A sliding yoke shows by its height whether a clamp has closed on a wafer. I need the flag that tells this to two slot sensors. Both beams must be cut while the yoke is 0.3 to 0.9 mm up. Below that the upper beam must be free, and above it the lower one, as far as 3.75 mm.

Datum: the middle between two M2.5 threads in the yoke's vertical side face. They are level, 21 mm apart and 5 mm deep. The face is flat for 22 mm to each side and 4 mm down. The sensors sit to the left. Their slots are 6 mm wide, open toward the yoke, and run from 28 to 34 mm from the datum; the slots' mid-plane is 0.5 mm off the yoke's face. With the yoke down, the beams are 0.7 and 12.1 mm below the datum.

Each sensor can be adjusted by ±1.5 mm in height. 300 a year, in clean air.

The beams are 11.4 mm apart, and both must be dark over 0.6 mm of travel, so the blade is 12 mm high. With the yoke down it spans 1 to 13 mm below the datum. Its top edge meets the upper beam at 0.3 mm of lift, and its lower edge frees the lower beam at 0.9.

A flat piece of 1 mm stainless 304, screwed to the yoke's face, lies exactly on the slots' mid-plane, with 2.5 mm free on each side. No bend is needed, so laser cutting makes it complete; it is then passivated.

The blade reaches 32.5 mm to the left, 4.5 mm into the slots and 1.5 mm short of their floor. The 6 mm strip that carries the screws ends at 26 mm, before the slots, so only the blade can cut a beam. Two 2.9 mm holes take the screws. Laser tolerance is good enough because each sensor is set to its own edge. All corners are rounded by 0.5 mm.

The part in build123d (millimetres):

```python
"""Jaw flag, drawn flat: the origin is the datum on the yoke's face, y points up and z away from the yoke.
JAW_FLAG_Z and JAW_BLADE_Z are heights in the machine, where the datum lies at 47 with the yoke down."""

from build123d import *

UP = (0, 0, 1)
CUT = Mode.SUBTRACT


def grid(firsts, seconds):
    return [(a, b) for a in firsts for b in seconds]


def pair(half, middle=0):
    return middle - half, middle + half


def corners(xs, ys):
    return [(xs[0], ys[0]), (xs[1], ys[0]), (xs[1], ys[1]), (xs[0], ys[1])]


def spots(way, level, points):
    """Places of holes and screws on the face that looks along way; points give the other two coordinates."""
    k = [abs(v) for v in way].index(1)
    return [Plane((*p[:k], level, *p[k:]), z_dir=way).location for p in points]


CLEARANCE = {2: 2.4, 2.5: 2.9, 3: 3.4, 4: 4.5, 5: 5.5}
COUNTERBORE = {2: 4.2, 2.5: 5, 3: 6.5, 4: 8, 5: 10}
CHAMFER = 0.5
FLAG_T = 1
FLAG_W = 6
JAW_FLAG_Y, JAW_FLAG_Z, JAW_BLADE_Y, JAW_BLADE_Z = (-26, 14), 47, (-32.5, -19), (34, 46)
JAW_FLAG_SCREWS = grid(pair(10.5), [0])


def outline(points, plane=Plane.XY):
    """A sketch through corners (a, b) or (a, b, radius)."""
    with BuildSketch(plane) as sketch:
        Polygon(*[p[:2] for p in points], align=None)
        for a, b, radius in (p for p in points if len(p) == 3):
            fillet(sketch.vertices().sort_by_distance((a, b, 0))[0], radius)
    return sketch.sketch


def slab(points, z0, z1, mode=Mode.ADD):
    extrude(outline(points, Plane.XY.offset(z0)), z1 - z0, dir=UP, mode=mode)


def block(xs, ys, zs, radius=0, mode=Mode.ADD):
    slab([(*c, radius) if radius else c for c in corners(xs, ys)], *zs, mode)


def drill(places, d, depth):
    with Locations(*places):
        Cylinder(d / 2, depth, align=(Align.CENTER, Align.CENTER, Align.MAX), mode=CUT)


def screw_holes(places, m, depth, sink=0):
    drill(places, CLEARANCE[m], depth)
    if sink:
        drill(places, COUNTERBORE[m], sink)


with BuildPart() as part:
    block(JAW_FLAG_Y, pair(FLAG_W / 2), (0, FLAG_T))
    block(JAW_BLADE_Y, [z - JAW_FLAG_Z for z in JAW_BLADE_Z], (0, FLAG_T))
    fillet(part.edges().filter_by(Axis.Z), CHAMFER)
    screw_holes(spots(UP, FLAG_T, JAW_FLAG_SCREWS), 2.5, FLAG_T)

result = part.part
```
